Two joints of a robot wrist follow each other at right angles, and one design of housing has to serve both, 200 a year. From the point where its two axes cross, it is driven along y by an output face at y = -47.5, 5 mm down a 41 mm opening, with a 12 mm pilot, a 3 mm pin and six M3 threads on 27 mm; it carries along z an actuator 56 mm across and 45 mm long, whose output face is at z = 18 and whose front face, 1 mm lower, has six M3 threads on 50 mm. Plugs enter the rim of that actuator at both sides, 3.6 mm from its rear, the next piece's hub, up to 38 mm across, turns on its output, the driving joint peaks at 27 N·m and the carried one at 7 N·m, and two leads pass along the +x side.

The difficulty is reaching the hub's screws, which sit in the side of the actuator's own pocket. They go in first, through the empty pocket, and are driven from a 40 × 26 mm window in the opposite wall. Four notches in its edges let a straight driver reach the screws that lie near them.

The body is a 66 × 68 mm block, 44.5 mm high, printed in PLA with the bore upright. The 56.5 mm pocket leaves 4.75 mm of wall at the sides. The actuator's rear stands 6.5 mm out, so its plugs are free.

The 38 mm hub enters the driving joint's opening and leaves 7.5 mm between the body and that joint. Its holes take steel sleeves 15 mm long, since PLA creeps under a clamped head. At 27 N·m each carries 333 N, or 4.4 MPa on 5 × 15 mm. The carried actuator peaks at only 7 N·m, 47 N across each screw. The driving joint's 27 N·m passes through the same six screws as a tilt, and pulls up to 27 / (3 × 0.025) = 360 N on one, about 25 MPa under its 5.5 mm head. PLA bears about twice that for the moment of a peak, but as drawn these screws bear directly on 3 mm of plastic. It creeps under them too, and once their preload has faded, the actuator can rock slightly at such a peak. Their holes must be opened from 3.4 to 5 mm for steel sleeves 3 mm long, which keep the preload and pass the 360 N to the plastic at 360 / (π × 5 × 3) = 7.6 MPa along their knurled flanks.

Two tunnels take cable ties.

CAD program (CadQuery, mm):

```python
"""Wrist housing."""

import cadquery as cq

EDGE = 2  # chamfer on outer edges
LEAD_IN = 0.5
FIT = 0.2  # play of the pilot and the pin
POCKET_PLAY = 0.5  # round an actuator's case
M3_CLEAR, M3_HEAD_H, M3_SINK_D, M3_WASHER_D, M3_SLEEVE_D = 3.4, 3, 6, 7, 5
WASHER_PLAY = 0.5
# DM-J4310
SMALL_D, SMALL_OPENING = 56, 41
SMALL_CASE_PCD, SMALL_OUT_PCD = 50, 27
SMALL_PILOT_D, SMALL_PIN_D = 12, 3
PILOT_H, PIN_H = 1.5, 3  # pilot and clocking pin on each output; the sleeved screws carry the torque
PIN_SLOT = 0.6  # the pin lies in a radial slot this much longer than wide, so that the pilot alone centres the hub
TIE_LOOP = 10
TIE_W = 2.5
TIE_T = 1
TIE_LIFT = 1
WRIST_W, WRIST_NECK, WRIST_R = 66, 2, 13
WRIST_BACK, WRIST_FRONT, WRIST_WALL = 21.5, 23, 6
WRIST_HUB_D, WRIST_HUB_FACE = 38, 47.5
WINDOW_W, WINDOW_H, WINDOW_R = 40, 26, 5
DRIVER_D = 4.5  # four notches in the window's edges pass a straight 4 mm bit to the hub's screws
WRIST_TIE_Y, RELIEF_TIE_Y = -15, -18  # one holds the leads that go on, one relieves the plug of the lead that comes in
HUB_GRIP = 15  # plastic under the heads of the M3 x 20 hub screws

WRIST_SEAT = WRIST_FRONT - WRIST_WALL
WRIST_HUB = cq.Plane(origin=(0, -WRIST_HUB_FACE, 0), xDir=(0, 0, 1), normal=(0, 1, 0))


def case_holes(z, d, depth):
    return (
        cq.Workplane("XY", origin=(0, 0, z))
        .polarArray(SMALL_CASE_PCD / 2, 0, 360, 6)
        .circle(d / 2)
        .extrude(depth)
    )


def hub_holes(start, d, depth):
    return (
        cq.Workplane(WRIST_HUB)
        .workplane(offset=start)
        .polarArray(SMALL_OUT_PCD / 2, 30, 360, 6)
        .circle(d / 2)
        .extrude(depth)
    )


def tie_tunnel(plane, origin):
    """Tunnel for a cable tie under a face."""
    return (
        cq.Workplane(plane, origin=origin)
        .circle(TIE_LOOP / 2 + TIE_T + 0.6)
        .circle(TIE_LOOP / 2)
        .extrude(TIE_W / 2 + 0.5, both=True)
    )


housing = (
    cq.Workplane("XY", origin=(0, -WRIST_NECK / 2, -WRIST_BACK))
    .rect(WRIST_W, WRIST_W + WRIST_NECK)
    .extrude(WRIST_BACK + WRIST_FRONT)
    .edges("|Z")
    .fillet(WRIST_R)
    .faces(">Z")
    .chamfer(EDGE)
)
hub = (
    cq.Workplane(WRIST_HUB)
    .circle(WRIST_HUB_D / 2)
    .extrude(WRIST_HUB_FACE)
    .faces("<Y")
    .chamfer(LEAD_IN)
)
housing = housing.union(hub)

# Pocket for a case, with the opening and the screws in its end wall.
pocket_r = (SMALL_D + POCKET_PLAY) / 2
opening_r = SMALL_OPENING / 2
pocket = (
    cq.Workplane("XZ")
    .polyline(
        [
            (0, -WRIST_BACK),
            (pocket_r + LEAD_IN, -WRIST_BACK),
            (pocket_r, -WRIST_BACK + LEAD_IN),
            (pocket_r, WRIST_SEAT),
            (opening_r, WRIST_SEAT),
            (opening_r, WRIST_FRONT - LEAD_IN),
            (opening_r + LEAD_IN, WRIST_FRONT),
            (0, WRIST_FRONT),
        ]
    )
    .close()
    .revolve(360, (0, 0, 0), (0, 1, 0))
)
case_grip = WRIST_WALL - M3_HEAD_H
housing = (
    housing.cut(pocket)
    .cut(case_holes(WRIST_SEAT, M3_CLEAR, case_grip))
    .cut(case_holes(WRIST_SEAT + case_grip, M3_SINK_D, M3_HEAD_H))
)

# Face of a hub on an output: a bore for the pilot, a slot for the pin, and six screws.
pilot_r = (SMALL_PILOT_D + FIT) / 2
pilot = (
    cq.Workplane("XY")
    .polyline(
        [
            (0, -WRIST_HUB_FACE),
            (pilot_r + LEAD_IN, -WRIST_HUB_FACE),
            (pilot_r, -WRIST_HUB_FACE + LEAD_IN),
            (pilot_r, -WRIST_HUB_FACE + PILOT_H + LEAD_IN),
            (0, -WRIST_HUB_FACE + PILOT_H + LEAD_IN),
        ]
    )
    .close()
    .revolve(360, (0, 0, 0), (0, 1, 0))
)
pin_w = SMALL_PIN_D + FIT
mouth_w = pin_w + 2 * LEAD_IN
pin = cq.Workplane(WRIST_HUB).center(SMALL_OUT_PCD / 2, 0)
slot = pin.slot2D(PIN_SLOT + pin_w, pin_w).extrude(PIN_H + LEAD_IN)
mouth = pin.slot2D(PIN_SLOT + mouth_w, mouth_w).extrude(LEAD_IN, taper=45)
housing = (
    housing.cut(pilot)
    .cut(slot)
    .cut(mouth)
    .cut(hub_holes(0, M3_SLEEVE_D, HUB_GRIP))
    .cut(hub_holes(HUB_GRIP, M3_WASHER_D + WASHER_PLAY, WRIST_HUB_FACE - HUB_GRIP))
)

# window through which the key reaches the hub's screws
window = (
    cq.Workplane("XZ")
    .rect(WINDOW_W, WINDOW_H)
    .extrude(-WRIST_W)
    .edges("|Y")
    .fillet(WINDOW_R)
)
housing = housing.cut(window).cut(hub_holes(WRIST_HUB_FACE, DRIVER_D, WRIST_W / 2))

tie_x = WRIST_W / 2 + TIE_LIFT
housing = housing.cut(tie_tunnel("XY", (tie_x, WRIST_TIE_Y, 0))).cut(
    tie_tunnel("XZ", (tie_x, RELIEF_TIE_Y, -WRIST_BACK - TIE_LIFT))
)

result = housing
```
